In a rotary pipe cutter, this ram carries the wheel and its feed screw toward the pipe. Datum: wheel axis, x rearward, y up.

- Frame guide: 18.16 wide, y = -15.53 to 6.67, 59.5 long; its front lies 29 to 136.5 mm behind the wheel axis.
- Wheel: 44 diameter, hub 12 by 8 wide, on a 5.96 mm pin with a 10 mm hexagon head that must not turn. Pipe walls reach 12 mm.
- Thrust bearing: 6.03 mm shank, 8 long; 10.8 mm flange, seated at x = 36.5.
- Screw on y = 0: 9.9 diameter, over a U-shaped liner of 5.5 mm outside radius, x = 41.3 to 171.3. A nut enters from above. A 14 mm clip holds the screw at the rear; the knob starts at x = 196.
- Return spring: 11.5 diameter, at y = -13.6, hooked near x = 22.
- Opening stop: a face 9 wide, y = 6.9 to 11.3, met at x = 30.5.
- Thrust 1.5 kN. 8,000 a year.

Fork, trough, spring groove and stop tab all belong in one piece, so I die-cast it in zinc. The trough above and the groove below leave an H-section that the die can draw both ways.

The nose ends 6.5 mm ahead of the wheel axis, so 15.5 mm of wheel is free for a 12 mm wall. The wheel's plane depends on two fits. The sides are milled to 18 mm, and pads in the fork are milled 8.1 mm apart for the 8 mm hub. The rest of the fork stays as cast, with draft.

Thrust enters a bridge 12.5 mm thick: 1,500 N on the flange's 63 mm² is 24 MPa. A 10 mm bore in the rear wall guides the screw, with room in front of it for the clip.

A milled hexagonal socket, 0.8 mm deep, holds the pin's head. A cast bar, 2.5 mm high and 2 mm thick along the pull, since the groove trims its back, takes the spring's hook. The tab is 9 mm wide with a root radius, because it takes the blow at full opening. Black paint covers the casting.

The part in FreeCAD (millimetres):

```python
"""Slide."""

import math
import FreeCAD as App
import Part
from FreeCAD import Vector

SLIDE_L, SLIDE_W, SLIDE_TOP, SLIDE_BOTTOM, SLIDE_DRAFT = 194.5, 18, 6.5, -15.5, 1.3
NOSE = 6.5
SLIDE = [(-NOSE, SLIDE_TOP, 6), (-NOSE, -5, 3), (20.5, SLIDE_BOTTOM, 12), (SLIDE_L, SLIDE_BOTTOM, 1), (SLIDE_L, SLIDE_TOP, 1)]
FORK_W, BRIDGE_FRONT, BRIDGE_BACK = 8.4, 24, 36.5  # the fork's width at its underside
PAD_BACK, HUB_PLAY = 8, 0.1  # milled pads in the fork guide the wheel's hub
SOCKET_AF, SOCKET_DEPTH, SOCKET_R, SOCKET_TURN = 10.4, 0.8, 1.3, 22  # keeps the wheel pin's head from turning
TAB_FRONT, TAB_BACK, TAB_W, TAB_TOP, TAB_R = 25, 30.5, 9, 10, 0.6  # the tab stops the opening slide
TROUGH_W, REAR_WALL, SEAT_DRAFT = 10.3, 10, 0.7  # the trough behind the liner, and the rear wall
CLIP_ROOM_W, CLIP_ROOM_L, CLIP_WINDOW_W = 14.6, 3, 8
GROOVE_FRONT, GROOVE_W, GROOVE_TOP = 22.8, 13, -7.5  # for the return spring
HOOK_BAR_X, HOOK_BAR_D = 21.8, 2.5
AXLE_HOLE, BEARING_SEAT, JOURNAL_HOLE = 6, 6, 10
LINER_R = 5
LINER_T = 0.5
LINER_L = 130
LINER_PLAY = 0.3
HUB_W = 8
HEAD_R = 0.5
FLANGE_D = 10.8
FLANGE_L = 4.5
SPRING_Y = -13.6
LINER_FRONT = BRIDGE_BACK + FLANGE_L + LINER_PLAY
HEAD_Z = SLIDE_W / 2 - SOCKET_DEPTH


def tan(degrees):
    return math.tan(math.radians(degrees))


def prism(points, direction):
    return Part.Face(Part.makePolygon(points + points[:1])).extrude(direction)


def rectangle(x, y, length, width):
    """A level rectangle at height y, centred on x and on the slide's middle plane."""
    a, b = length / 2, width / 2
    corners = [Vector(x - a, y, -b), Vector(x - a, y, b), Vector(x + a, y, b), Vector(x + a, y, -b)]
    return Part.makePolygon(corners + corners[:1])


def between(start, end):
    """A block whose end faces lean apart upward from the flange's underside."""
    low, high = GROOVE_TOP - 1, 13
    lean_low, lean_high = ((y + FLANGE_D / 2) * tan(SEAT_DRAFT) for y in (low, high))
    outline = [(start - lean_low, low), (end + lean_low, low), (end + lean_high, high), (start - lean_high, high)]
    return prism([Vector(x, y, -SLIDE_W) for x, y in outline], Vector(0, 0, 2 * SLIDE_W))


def troughs():
    """Open at the top: the liner's bed, the narrower trough behind it, and the clip's room with a window in its floor."""
    wall, lean, clip = SLIDE_L - REAR_WALL, 12 * tan(SLIDE_DRAFT), CLIP_ROOM_W / 2
    side = [(GROOVE_TOP, CLIP_WINDOW_W / 2), (GROOVE_TOP / 2, clip), (12, clip + lean)]
    outline = [(y, -z) for y, z in side] + side[::-1]
    core = prism([Vector(0, y, z) for y, z in outline], Vector(SLIDE_L, 0, 0))
    core = core.common(between(wall - CLIP_ROOM_L, wall))
    for r, end in ((LINER_R + LINER_T, LINER_FRONT + LINER_L + LINER_PLAY), (TROUGH_W / 2, wall - 1)):
        sides = Part.makePolygon(
            [Vector(0, 0, -r), Vector(0, 12, -r - lean), Vector(0, 12, r + lean), Vector(0, 0, r)]
        )
        floor = Part.Arc(Vector(0, 0, r), Vector(0, -r, 0), Vector(0, 0, -r)).toShape()
        trough = Part.Face(Part.Wire(sides.Edges + [floor])).extrude(Vector(SLIDE_L, 0, 0))
        core = core.fuse(trough.common(between(BRIDGE_BACK, end)))
    return core.removeSplitter()


def fork_core(width=FORK_W, front=PAD_BACK, back=BRIDGE_FRONT - 0.5):
    """The wheel's slot, which widens upward from the hook bar."""
    flare = 2 * 30 * tan(SLIDE_DRAFT)
    x, y = (front + back) / 2, SLIDE_BOTTOM - 1
    low = rectangle(x, y, back - front, width)
    high = rectangle(x, y + 30, back - front + flare, width + flare)
    return Part.makeLoft([low, high], True, True)


def groove_core():
    flare = 2 * 10 * tan(2 * SLIDE_DRAFT)
    x = GROOVE_FRONT + SLIDE_L / 2
    high = rectangle(x, GROOVE_TOP, SLIDE_L, GROOVE_W)
    low = rectangle(x, GROOVE_TOP - 10, SLIDE_L + flare, GROOVE_W + flare)
    core = Part.makeLoft([high, low], True, True)
    long_edges = [
        e for e in core.Edges if e.BoundBox.YMin > GROOVE_TOP - 1 and e.BoundBox.XLength > SLIDE_L / 2
    ]
    return core.makeFillet(2, long_edges)


def tab_outline(y, r):
    """The tab's outline at height y, with corners of radius r about fixed centres."""
    x = (TAB_FRONT + TAB_BACK) / 2
    centres = rectangle(x, y, TAB_BACK - TAB_FRONT - 2 * TAB_R, TAB_W - 2 * TAB_R)
    return Part.Face(centres).makeOffset2D(r).Wires[0]


def hollowed(bar):
    """The slide's bar with its tab, fork, hook bar, groove and trough."""
    top_r = TAB_R - (TAB_TOP - SLIDE_TOP) * tan(SLIDE_DRAFT)
    tab = Part.makeLoft([tab_outline(SLIDE_TOP, TAB_R), tab_outline(TAB_TOP, top_r)], True, True)
    tab_foot = App.BoundBox(
        TAB_FRONT - 0.5, SLIDE_TOP - 0.5, -TAB_W / 2 - 0.5,
        TAB_BACK + 0.5, SLIDE_TOP + 0.5, TAB_W / 2 + 0.5,
    )
    hook_bar = Part.makeCylinder(HOOK_BAR_D / 2, GROOVE_W, Vector(HOOK_BAR_X, SPRING_Y, -GROOVE_W / 2))
    body = bar.fuse(tab)
    body = body.makeFillet(TAB_R, [e for e in body.Edges if tab_foot.isInside(e.BoundBox)])
    return body.cut(fork_core()).fuse(hook_bar).cut(groove_core()).cut(troughs())


bar = prism([Vector(x, y, -SLIDE_W / 2) for x, y, r in SLIDE], Vector(0, 0, SLIDE_W))
for x, y, r in SLIDE:
    corner = min(bar.Edges, key=lambda e: e.CenterOfMass.distanceToPoint(Vector(x, y, 0)))
    bar = bar.makeFillet(r, [corner])

pad_l, pad_h, pad_w = 2 * PAD_BACK + 2, 2 * SLIDE_W, HUB_W + HUB_PLAY
slide = hollowed(bar).cut(Part.makeBox(pad_l, pad_h, pad_w, Vector(-pad_l / 2, -pad_h / 2, -pad_w / 2)))

socket_r = SOCKET_AF / 2 / math.cos(math.radians(30))
angles = [math.radians(SOCKET_TURN + 30 + 60 * i) for i in range(6)]
socket = prism(
    [Vector(socket_r * math.cos(a), socket_r * math.sin(a), HEAD_Z) for a in angles],
    Vector(0, 0, SOCKET_DEPTH),
)
socket = socket.makeFillet(SOCKET_R, [e for e in socket.Edges if e.BoundBox.ZLength > SOCKET_DEPTH / 2])
slide = slide.cut(socket)

axle_r = AXLE_HOLE / 2
slide = slide.cut(Part.makeCylinder(axle_r, SLIDE_W, Vector(0, 0, HEAD_Z), Vector(0, 0, -1)))
slide = slide.cut(Part.makeCone(axle_r + HEAD_R, axle_r, HEAD_R, Vector(0, 0, HEAD_Z), Vector(0, 0, -1)))

for d, start, end in ((BEARING_SEAT, BRIDGE_FRONT - 1, BRIDGE_BACK), (JOURNAL_HOLE, SLIDE_L - REAR_WALL - 1, SLIDE_L)):
    slide = slide.cut(Part.makeCylinder(d / 2, end - start, Vector(start, 0, 0), Vector(1, 0, 0)))

result = slide.removeSplitter()
Part.show(result)
```
